A toy dog's glowing eyes show as dots in a dark visor that wraps round its face. Use a datum plane leaning back 45° and lying, midway between the eyes, 1.0 mm in front of the shell's skin as it would run on across the window: the visor fills a window about 76 mm wide and up to 38 mm high in the 1.8 mm shell, whose edge curves back some 22 mm at the temples and narrows inward like a cone. A notch in the window's upper edge, about 5.2 mm wide and centred 17 mm to the dog's left, reaches 18.2 mm above the middle and clears the visor's gate tab. Behind it, each eye lens brings 29 light pipes, 2.0 mm across at a pitch of 2.9 mm, in rows of 5, 7, 6, 6 and 5 from the top, on seven columns (the rows of 5 lack both ends, those of 6 the second column from the dog's left); the eyes' centres are 33 mm apart and 1 mm below the middle. A carrier plate, 1.5 mm thick, has its front 8.5 mm behind the datum, with holes on the centreline 4 mm above and 6 mm below the middle, and pulls the visor inward. No fixing may show. We need 100,000 a year.

Light must leave only through the dots, so the visor is black ABS and 2.1 mm thick. It is injection moulded, because the face curves both ways.

Its edge matches the window's cone. Two 4.6 mm bosses reach back toward the carrier plate, and 2.3 x 7 screws through that plate draw the visor into the cone, which centres it and closes the gap without visible fixings. Bosses as long as the gap would touch the plate with the visor still 0.1 mm outside its seat, so the screws would only clamp these together and leave the visor loose. The bosses therefore end 0.4 mm short of the plate, 8.1 mm behind the datum. Visor and carrier close up by about 0.15 mm before the one sits in its cone and the other bears on the shell, which leaves about 0.25 mm for the mouldings' errors. The carrier's designer is asked to cut back its walls round the lenses, and the ledges behind these, by 0.4 mm wherever they lie behind the visor: the walls end 0.05 mm from its back, and would stop it short of its seat. Only the walls' ends that bear on the shell stay as they are.

The dots are 2.3 mm for pipes of 2.0 mm, because 29 pipes have to enter at once and their errors add up. Each hole widens inward, so it releases from the mould and leads its pipe in. At a pitch of 2.9 mm, about 0.6 mm of black remains between dots at the front.

The face is 0.3 mm proud as the visor goes in and 0.2 mm once it is seated, and along brow and temples a narrow rim steps down to the shell's skin. A gate on the face or its edge would leave a scar, so a small tab hangs behind the brow and takes it.

The part in build123d (millimetres):

```python
"""Visor."""

import functools
import math
from bisect import bisect
from itertools import accumulate
from build123d import *

WALL = 1.8
DRAFT = 0.7
LEAN = 1.5  # draft of the sculpted skins at their parting lines
SHUT_OFF = 3  # lean of the gate tab's faces, where the halves of the mould meet
PLAY = 0.1
PILOT, SMALL_PILOT = 2.0, 1.8
SMALL_BOSS = 4.6
SEAM_ROW = (0, 43, -46, 46, -1, 2.1, 2.2)
FACE_ROWS = (SEAM_ROW, (8, 42.7, -45.7, 45.7, -1, 2.1, 2.2), (25, 41, -41.5, 41, -8.5, 2.1, 2.3), (37, 39.6, -34, 22, -8, 2.1, 2.3),
             (47, 35, -28, 21, -4, 2.1, 2.3), (58, 27, -18, 20, 2, 2.1, 2.2), (65, 13, -3, 13, 5, 2, 2))
VISOR_EDGE = ((12, 0, 44), (11, 9, 43.5), (7.5, 19, 41), (6, 30, 33), (13, 38, 20), (29, 34.6, 14.8), (39, 21, 18.8), (40, 0, 22.8))
VISOR_APEX, VISOR_PROUD = (-4, 0, 23.6), 0.3  # the visor sits in a cone from this point
VISOR_RIM, VISOR_RIM_END = 1.4, -13
VISOR_TILT = 25  # of the cone's axis, along which the visor goes in
GATE_TAB_AT, GATE_TAB = (17, 18.4, -16.5), (4.4, 1.2)  # its foot takes the visor's gate, in free air behind the brow
EYE_AT, EYE_TILT, EYE_SPACING = (28, 0, 36), 45, 33
EYE_DOTS = (".#####.", "#######", "#####.#", "#####.#", ".#####.")
DOT, DOT_PITCH, EYE_DROP = 2.3, 2.9, -1
BAFFLE_FLOOR = -8.5  # the carrier plate's front
BOSS_GAP = 0.4  # the bosses end short of the plate, so that the screws draw the visor into its cone
VISOR_SCREWS = ((0, 4), (0, -6))


def slope(degrees):
    return math.tan(math.radians(degrees))


def polar(r, degrees, centre=(0, 0)):
    return centre[0] + r * math.cos(math.radians(degrees)), centre[1] + r * math.sin(math.radians(degrees))


def both_sides(half):
    """An outline from its half on +y."""
    return [*half, *((p[0], -p[1], *p[2:]) for p in half[::-1] if p[1])]


X, Y, Z = Vector(1, 0, 0), Vector(0, 1, 0), Vector(0, 0, 1)
EYE = Location(Plane(EYE_AT, x_dir=Y, z_dir=X.rotate(Axis.Y, -EYE_TILT)))


def peg(d, at, way, length, draft=DRAFT):
    """A round post or hole, d across where it starts, that widens along its way."""
    plane, far = Plane(at, z_dir=way), d / 2 + length * slope(draft)
    return Solid.make_cone(d / 2, far, length, plane) if draft else Solid.make_cylinder(d / 2, length, plane)


def block(x0, x1, y0, y1, z0, z1):
    return Solid.make_box(abs(x1 - x0), abs(y1 - y0), abs(z1 - z0), Plane((min(x0, x1), min(y0, y1), min(z0, z1))))


def rectangle(x0, x1, y0, y1):
    (x0, x1), (y0, y1) = sorted((x0, x1)), sorted((y0, y1))
    return [(x0, y0), (x1, y0), (x1, y1), (x0, y1)]


def grown(points, by):
    """A polygon with every side moved outward."""
    ring = [Vector(p) for p in points]
    hand = math.copysign(1, sum(a.cross(b).Z for a, b in zip(ring, ring[1:] + ring[:1])))
    outs = [(b - a).normalized().cross(Z) * hand for a, b in zip(ring, ring[1:] + ring[:1])]
    return [tuple(p + (a + b) * (by / (1 + a.dot(b))))[:2] for p, a, b in zip(ring, outs[-1:] + outs, outs)]


def outline(points, z, by=0.0, radius=0.0):
    wire = Wire.make_polygon([(x, y, z) for x, y in grown(points, by)])
    return Face(wire).fillet_2d(radius + by, wire.vertices()).outer_wire() if radius else wire


def blend(rows, t):
    """The row at t (0 to 1) on the smooth curve that the rows steer."""
    k = min(3, len(rows) - 1)
    spans = len(rows) - k
    knots = [0] * k + [i / spans for i in range(spans + 1)] + [1] * k
    first = min(int(t * spans), spans - 1)
    d = list(rows[first:first + k + 1])
    for r in range(1, k + 1):
        for j in range(k, r - 1, -1):
            f = (t - knots[first + j]) / (knots[first + j + k + 1 - r] - knots[first + j])
            d[j] = [a + f * (b - a) for a, b in zip(d[j - 1], d[j])]
    return d[k]


def laid(rows, wall, closed):
    """The rows moved in by a wall, with a tip at each closed end. A room runs past an open end."""
    rows, out = [r if len(r) == 8 else (r[0], -r[1], *r[1:]) for r in rows], []
    for k, r in enumerate(rows):
        a, b = rows[max(k - 1, 0)], rows[min(k + 1, len(rows) - 1)]
        way = (k == 0) - (k == len(rows) - 1)
        shut = way and closed[way < 0]
        steps = [wall * (0.6 if shut else min(math.hypot(1, (b[i] - a[i]) / (b[0] - a[0])), 1.6)) for i in range(1, 5)]
        x, y = r[0] + way * (wall if shut else -abs(wall) / 2), (r[1] + r[2]) / 2
        out.append((min(x, rows[-1][0] - wall - 0.5) if closed[1] and way >= 0 else x, min(r[1] + steps[0], y - 0.5), max(r[2] - steps[1], y + 0.5),
                    min(r[3] + steps[2], r[5] - 0.5), max(r[4] - steps[3], r[5] + 0.5), *r[5:]))
    first, last = ([(r[0], (r[1] + r[2]) / 2, (r[1] + r[2]) / 2, r[5], r[5], *r[5:])] for r in (out[0], out[-1]))
    return first * closed[0] + out + last * closed[1]


def stations(rows, wall, closed):
    """Rows at even steps along a skin."""
    rows = laid(rows, wall, closed)
    t0, t1 = 0.004 * closed[0], 1 - 0.004 * closed[1]
    ts = [t0 + (t1 - t0) * k / 200 for k in range(201)]
    fine = [blend(rows, t) for t in ts]
    run = [0, *accumulate(sum(math.hypot(b[0] - a[0], b[i] - a[i]) for i in range(1, 5)) for a, b in zip(fine, fine[1:]))]
    count = len(rows) * (2 + sum(closed))
    spots = [(min(bisect(run, s := run[-1] * k / count), 200) - 1, s) for k in range(count + 1)]
    return [blend(rows, ts[i] + (ts[i + 1] - ts[i]) * (s - run[i]) / (run[i + 1] - run[i])) for i, s in spots]


def section(row, lean=0.0, lift=0.0):
    x, y0, y1, z0, z1, mid, above, below = row
    points = []
    for k in range(32):
        c, s = polar(1, (k - 7) * 360 / 32)
        n, high = (above, z1 - mid) if s > 0 else (below, mid - z0)
        r = (abs(s) ** n + abs(c) ** n) ** (-1 / n)
        points.append((x, (y0 + y1) / 2 + ((y1 - y0) / 2 - slope(lean) * high * abs(r * s)) * r * c, mid + lift + high * r * s))
    return Wire([Edge.make_spline(points, periodic=True, parameters=list(range(33)))])


def body(rows, wall=0.0, closed=(True, True), lean=LEAN, seam=lambda x: 0):
    """A smooth solid along x; with a wall, the room inside it."""
    return Solid.make_loft([section(r, lean, seam(r[0])) for r in stations(rows, wall, closed)])


def pilot(at, way, depth, d=PILOT):
    """A cored hole for a tapping screw, with its lead-in."""
    return peg(d, at, way, depth, -0.6).fuse(peg(d + 0.6, at, way, 0.4, -45))


@functools.cache
def face_skin(wall=0.0):
    return body(FACE_ROWS, wall, (False, True), 0)


def seat_cone(edge, apex, tilt, shrink=0.0):
    """The cone from a point through an outline on the skin, in which an insert sits."""
    apex, way = Vector(apex), X.rotate(Axis.Y, -tilt)
    ring = Edge.make_spline(both_sides(edge), periodic=True)
    rays = [ring.position_at((k + 0.5) / 48) - apex for k in range(48)]
    cuts = [[apex + way * shrink + ray * (d / ray.dot(way)) for ray in rays] for d in (4, 50)]
    return Solid.make_loft([Wire([Edge.make_spline(c, periodic=True, parameters=list(range(49)))]) for c in cuts], ruled=True)


def visor_cone(shrink=0.0):
    return seat_cone(VISOR_EDGE, VISOR_APEX, VISOR_TILT, shrink)


def eye_dots(side):
    """Both eyes have the same pattern."""
    return [(side * EYE_SPACING / 2 + (i - 3) * DOT_PITCH, EYE_DROP + (2 - j) * DOT_PITCH)
            for j, row in enumerate(EYE_DOTS) for i, dot in enumerate(row) if dot == "#"]


def dot_pegs(side, d):
    """The dots widen inward from the visor's curve, for draft."""
    return [peg(d, (x, y, 0.8 - x ** 2 / 100), -Z, 9) for x, y in eye_dots(side)]


def eye_skin(wall):
    return EYE.inverse() * face_skin(wall)


def visor_blank():
    """The visor's outline carried along the eyes' axis; it blunts the edge over the muzzle."""
    edge = [(EYE.inverse() * Pos(p)).position for p in both_sides(VISOR_EDGE)]
    rings = [Wire([Edge.make_spline([(p.X * 1.05, p.Y + (1.5 if p.Y > -10 else 0.02 * (z - p.Z)), z) for p in edge], periodic=True,
                                    parameters=list(range(len(edge) + 1)))]) for z in (-30, 6)]
    return Solid.make_loft(rings, ruled=True)


@functools.cache
def visor_solid():
    return eye_skin(-VISOR_PROUD) & (EYE.inverse() * visor_cone(PLAY)) & visor_blank()


def visor_rim():
    """A step down to the face's skin along brow and temples; it runs out toward the muzzle."""
    face = max(visor_solid().faces(), key=lambda f: f.center().Z)
    edge, points = face.outer_wire(), []
    for k in range(48):
        p = edge.position_at(k / 48)
        inward = face.normal_at(p).cross(edge.tangent_at(k / 48))
        points.append((p + inward * VISOR_RIM * min(max((p.Y - VISOR_RIM_END) / 6, -0.6), 1), Vector(inward.X, inward.Y).normalized()))
    levels = []
    for lift, lean, follow in ((-26, -1.8, 0), (-2, -0.2, 1), (2, 0.2, 1), (6, 0.2, 0)):  # the step has 6 degrees of draft
        ring = [Vector(p.X, p.Y, lift + follow * p.Z) + inward * lean for p, inward in points]
        levels.append(Wire([Edge.make_spline(ring, periodic=True, parameters=list(range(49)))]))
    return block(-45, 45, -30, 30, -25.5, 5) - Solid.make_loft(levels, ruled=True) - eye_skin(0)


def gate_tab(by=0.0):
    """It hangs from the visor's brow; its upper face leans toward the cavity, and the others toward the core."""
    (x, y, foot), (width, thick), high = GATE_TAB_AT, GATE_TAB, 8
    lean = high * slope(SHUT_OFF)
    ends = [outline(rectangle(x - width / 2 - more, x + width / 2 + more, y - thick - 2 * more, y - more), z, by) for z, more in ((foot, 0), (foot + high, lean))]
    return Solid.make_loft(ends, ruled=True)


with BuildPart() as room:
    add(eye_skin(WALL))
    add([peg(SMALL_BOSS, (*at, BAFFLE_FLOOR + BOSS_GAP), Z, 12) for at in VISOR_SCREWS], mode=Mode.SUBTRACT)
with BuildPart() as visor:
    add(visor_solid())
    add([room.part, visor_rim()], mode=Mode.SUBTRACT)
    add(gate_tab() & eye_skin(2 * PLAY))
    add(dot_pegs(1, DOT) + dot_pegs(-1, DOT), mode=Mode.SUBTRACT)  # the light of the eyes leaves through these
    add([pilot((*at, BAFFLE_FLOOR + BOSS_GAP), Z, 6.2 - BOSS_GAP, SMALL_PILOT) for at in VISOR_SCREWS], mode=Mode.SUBTRACT)

result = visor.part
```
